We need the lower half of a battery bay for a balancing robot car, 2,000 a year, holding, on adhesive tape, a pack 71 mm long (x), 56.1 mm deep (y) and 18.7 mm high whose centre lies 1.9 mm behind the middle. From the centre of the bay's underside, it stands on four M3 spacers at x ±40.5, y ±24 mm, and a cover closes it from above with side tabs whose outer faces are at x ±47.94 mm and hold M2 nuts at y ±25, 16 mm up. The cover's front and rear walls lie between y ±30.29 and ±31.5 mm, each with two notches in its lower edge, 11 mm wide and 1.21 mm high at x ±15 mm, and through these the tray must carry about 32 N from a payload above.

The tray has to hold the pack, locate the cover and pass 32 N to the spacers. One U of 1.21 mm 5052 sheet does all three with two bends and no tool of its own.

The side walls stand 22 mm high, with their inner faces 0.25 mm outside the cover's tabs. Their M2 holes are countersunk 0.8 mm deep, so the heads lie flush and 0.4 mm of metal remains below. The floor stops 0.35 mm short of the cover's front and rear walls, and backs them if they are pushed in.

Four lugs, 10 mm wide, run out from the floor to y ±31.5 mm and enter the notches. The cover stands on them, so the M2 screws only hold it down. Each lug takes 8 N, 26 mm from its spacer. That bends a 20 mm strip of floor to about 43 MPa, well within this alloy. The spacer holes lie beyond the pack's ends, and the tape keeps the pack from sliding against the screw heads, about 2 mm away.

CAD program (build123d, mm):

```python
"""Battery tray."""

from build123d import *

THIN, THIN_BEND = 1.21, 1.25  # the sheet, and the inside radius of its bends
THIN_OUT = THIN + THIN_BEND
CLEAR = {2: 2.2, 2.5: 2.7, 3: 3.4}
SUNK_HEAD = {2: 3.8, 3: 5.6}  # ISO 7046
STACK_X, STACK_Y = 40.5, 24  # holes for the four M3 spacers
BAY_X, BAY_Y, BAY_H = 49.4, 31.5, 22
BAY_SCREW_Y, BAY_SCREW_DROP = 25, 6
TRAY_X, TRAY_Y = BAY_X - THIN_OUT, BAY_Y - THIN - 0.35
SEAT_X, SEAT_W = 15, 10  # four lugs of the tray's floor carry the cover's walls


def corners(x, y):
    return [(sx * x, sy * y) for sy in (-1, 1) for sx in (-1, 1)]


def outline(points, radius=0, plane=Plane.XY):
    """A polygon with rounded corners."""
    with BuildSketch(plane) as sketch:
        with BuildLine():
            Polyline(*points, close=True)
        make_face()
        if radius:
            fillet(sketch.vertices(), radius)
    return sketch.sketch


def fold(centre, along, out, thickness, radius):
    """The section of a right-angle bend about centre, from the direction out a quarter turn about along."""
    with BuildSketch(Plane(centre, x_dir=out, z_dir=along)) as sketch:
        Circle(radius + thickness)
        Circle(radius, mode=Mode.SUBTRACT)
        Rectangle(20, 20, align=Align.MIN, mode=Mode.INTERSECT)
    return sketch.sketch


def tray_floor():
    with BuildSketch() as floor:
        Rectangle(2 * TRAY_X, 2 * TRAY_Y)
        with GridLocations(2 * SEAT_X, 0, 2, 1):
            RectangleRounded(SEAT_W, 2 * BAY_Y, 0.6)
        with Locations(*corners(STACK_X, STACK_Y)):
            Circle(CLEAR[3] / 2, mode=Mode.SUBTRACT)
    return floor.sketch


def tray_wall():
    half = [(TRAY_Y, THIN_OUT), (BAY_Y, THIN_OUT + 1), (BAY_Y, BAY_H - 2.5), (BAY_Y - 3, BAY_H)]
    with BuildSketch() as wall:
        add(outline(half + [(-y, z) for y, z in reversed(half)]))
        fillet(wall.vertices().filter_by(lambda v: v.Y > BAY_H / 2), 2)
    return wall.sketch


with BuildPart() as tray:
    extrude(tray_floor(), THIN)
    for side in (-1, 1):
        extrude(fold((side * TRAY_X, 0, THIN_OUT), (0, -side, 0), (0, 0, -1), THIN, THIN_BEND), TRAY_Y, both=True)
        wall = Plane((side * BAY_X, 0, 0), x_dir=(0, side, 0), z_dir=(side, 0, 0))
        extrude(wall * tray_wall(), THIN, dir=-wall.z_dir)
        with Locations(wall * Pos(0, BAY_H - BAY_SCREW_DROP)), GridLocations(2 * BAY_SCREW_Y, 0, 2, 1):
            CounterSinkHole(CLEAR[2] / 2, SUNK_HEAD[2] / 2, THIN + 1, 90)

result = tray.part
```
